Belts and pulleys in a robot's wrist need a lid that keeps grinding dust and sparks out. Datum: the rim it sits on is z 0, the J5 axis is the origin, and y runs toward the elbow.

The rim's outer edge follows two circles and their tangents: radius 105 at y 0, and 96 at y 250. Its inner edge has radius 82 at y 0 and 78 at y 255.

M6 threads, 13.5 deep:
- six on radius 94, at 180° to 360° in steps of 36°;
- pairs at (±92, 72), (±90, 144), (±88, 216) and (±77, 290).

Under the lid, a bearing bridge stands 21 high within a radius of 76 about the origin. A screw head at (28, 157) reaches 20.

The wrist works close to castings and gets knocked, so the lid should stay low. It comes off for belt changes. Yearly need: 20.

Height is set by the bearing bridge, 21 mm above the rim. The hollow is 22 mm deep and the roof 6 mm thick, so the lid stands 28 mm high.

It is milled from 6061-T6 plate, hollow side first. At twenty a year that needs no pattern, and the joint face comes out flat for liquid gasket.

- The outline follows the rim. The hollow has radii of 78 and 76 mm, which clears the bridge's ends by 2 mm.
- That leaves walls of 27 mm at the front and 15 at the back, a broad sealing face.
- Each screw head sits in a scallop, 8 mm above the joint and open to the side. An M6 head ends at 14 mm, well below the roof, where knocks don't reach it. Behind the scallops at (±77, 290) only 1.6 mm of wall is left beside the hollow. That still keeps dust out, and it lies 16 mm in from the outline, at the end of a slot 14 mm wide.
- The top edge is rounded by 12 mm so that it slides off a casting.

CAD program (CadQuery, mm):

```python
"""Fork cover. The rim it sits on lies at z 138 here, not at z 0."""

import math
import cadquery as cq

CLEARANCE = {3: 3.4, 4: 4.5, 5: 5.5, 6: 6.6, 8: 9, 10: 11, 12: 13.5, 16: 17.5, 20: 22, 24: 25}

CHEEK_TOP = 138
COVER_TOP = 166
CHEEK_PLAN = (105, 250, 96)  # radius at the wrist, centre and radius at the back
COVER_ROOM, COVER_ROOF, COVER_ROUND = (78, 255, 76), 6, 12
COVER_BOLTS = [
    (94 * math.cos(math.radians(a)), 94 * math.sin(math.radians(a))) for a in (180, 216, 252, 288, 324, 0)
] + [(s * x, y) for s in (-1, 1) for x, y in ((92, 72), (90, 144), (88, 216), (77, 290))]
COVER_M, COVER_GRIP = 6, 8


def egg(r0, y, r1):
    """Two circles on the y axis and their tangents."""
    s = (r0 - r1) / y
    c = math.sqrt(1 - s * s)
    a, b, d, e = (r0 * c, r0 * s), (r1 * c, y + r1 * s), (-r1 * c, y + r1 * s), (-r0 * c, r0 * s)
    return (
        cq.Workplane("XY", origin=(0, 0, CHEEK_TOP))
        .moveTo(*a)
        .lineTo(*b)
        .threePointArc((0, y + r1), d)
        .lineTo(*e)
        .threePointArc((0, -r0), a)
        .close()
    )


def scallop_at(x, y):
    """The recess round a screw's head: it points out through the cover's rim."""
    out = math.degrees(math.atan2(y - min(max(y, 0), CHEEK_PLAN[1]), x))
    return (
        cq.Workplane("XY")
        .center(10, 0)
        .slot2D(34, 14)
        .extrude(30)
        .rotate((0, 0, 0), (0, 0, 1), out)
        .translate((x, y, CHEEK_TOP + COVER_GRIP))
    )


cover = egg(*CHEEK_PLAN).extrude(COVER_TOP - CHEEK_TOP).faces(">Z").edges().fillet(COVER_ROUND)
cover = cover.cut(egg(*COVER_ROOM).extrude(COVER_TOP - COVER_ROOF - CHEEK_TOP))
cover = cover.cut(
    cq.Workplane("XY", origin=(0, 0, CHEEK_TOP - 1))
    .pushPoints(COVER_BOLTS)
    .circle(CLEARANCE[COVER_M] / 2)
    .extrude(COVER_GRIP + 2)
)
for x, y in COVER_BOLTS:
    cover = cover.cut(scallop_at(x, y))

result = cover
```
